A check valve in a spinning chuck traps the air that holds the workpiece. Its moving element is needed, 2,000 a year. Height 0 is the valve's floor.
- Guide: an 11 mm bore, from the floor up to a flat seat at height 8.5 with a 4.2 mm hole.
- A 5 x 1.5 O-ring seals against the seat, and must stay on in the air stream without being crushed.
- Supply air comes down through the hole. It leaves by 2.5 mm side ports centred at height 5.
- A 2.5 mm pin, coming down through the hole, also opens the valve with up to 86 N. The lift is 1.5 mm, ending on the floor.
- Spring: 5.6 mm outside, about 1 N at a length of 6.2 mm, standing on the floor round a pin 4.4 mm across and 1.5 mm high.
- Oiled air, 0.4 to 0.9 MPa, with traces of water.

Damp air and a close sliding fit suggest stainless steel. 303 turns cleanly from bar.

A lift of 1.5 mm below a seat at 8.5 mm makes the poppet 7 mm tall. Its skirt, 10.94 mm across and 3 mm high, guides it in the bore. Above that the head narrows to 8.5 mm, so air can flow round it to the side ports.

The O-ring sits round a boss that widens from 4.8 to 5.6 mm toward its tip, like a dovetail, and so cannot blow off. The boss is 1.2 mm high. It lands on the seat once the 1.5 mm cord is squeezed by 0.3 mm, or 20%, and takes any further load as metal on metal.

A 6 mm pocket, 4.7 mm deep, holds the spring at its 6.2 mm length. A 1.2 mm cross hole lets the pocket breathe as the poppet moves.

CAD program (FreeCAD, mm):

```python
"""Poppet, drawn from its own foot, which stands 1.5 mm above the valve's floor when shut.

FOOT_T, SEAT_Z and POPPET_Z count from the valve's underside, 2 mm below that floor.
"""

import FreeCAD as App
import Part
from FreeCAD import Vector

EDGE = 0.5
SLIP = 0.06  # play of turned spigots
VALVE_BORE = 11
FOOT_T = 2
SEAT_Z = 10.5
POPPET_LIFT, POPPET_HEAD_D, POPPET_SKIRT, POPPET_BOSS_D, POPPET_ROOT_D, POPPET_BOSS = 1.5, 8.5, 3, 5.6, 4.8, 1.2
POPPET_Z = FOOT_T + POPPET_LIFT
POPPET_H = SEAT_Z - POPPET_Z
POPPET_POCKET_D, POPPET_POCKET, POPPET_VENT_D, POPPET_VENT_Z = 6, 4.7, 1.2, 3.9


def outline(points):
    corners = [Vector(x, 0, z) for x, z in points]
    return Part.Face(Part.makePolygon(corners + corners[:1]))


PILOT_R = (VALVE_BORE - SLIP) / 2
POPPET_OUTSIDE = [(POPPET_BOSS_D / 2, POPPET_H), (POPPET_ROOT_D / 2, POPPET_H - POPPET_BOSS), (POPPET_HEAD_D / 2, POPPET_H - POPPET_BOSS), (POPPET_HEAD_D / 2, POPPET_SKIRT), (PILOT_R - 0.2, POPPET_SKIRT), (PILOT_R, POPPET_SKIRT - 0.2), (PILOT_R, 0)]

poppet = outline([(0, POPPET_H), *POPPET_OUTSIDE, (POPPET_POCKET_D / 2 + EDGE, 0), (POPPET_POCKET_D / 2, EDGE), (POPPET_POCKET_D / 2, POPPET_POCKET), (0, POPPET_POCKET)]).revolve(Vector(0, 0, 0), Vector(0, 0, 1), 360)
vent = Part.makeCylinder(POPPET_VENT_D / 2, VALVE_BORE, Vector(-VALVE_BORE / 2, 0, POPPET_VENT_Z), Vector(1, 0, 0))

result = poppet.cut(vent)
Part.show(result)
```
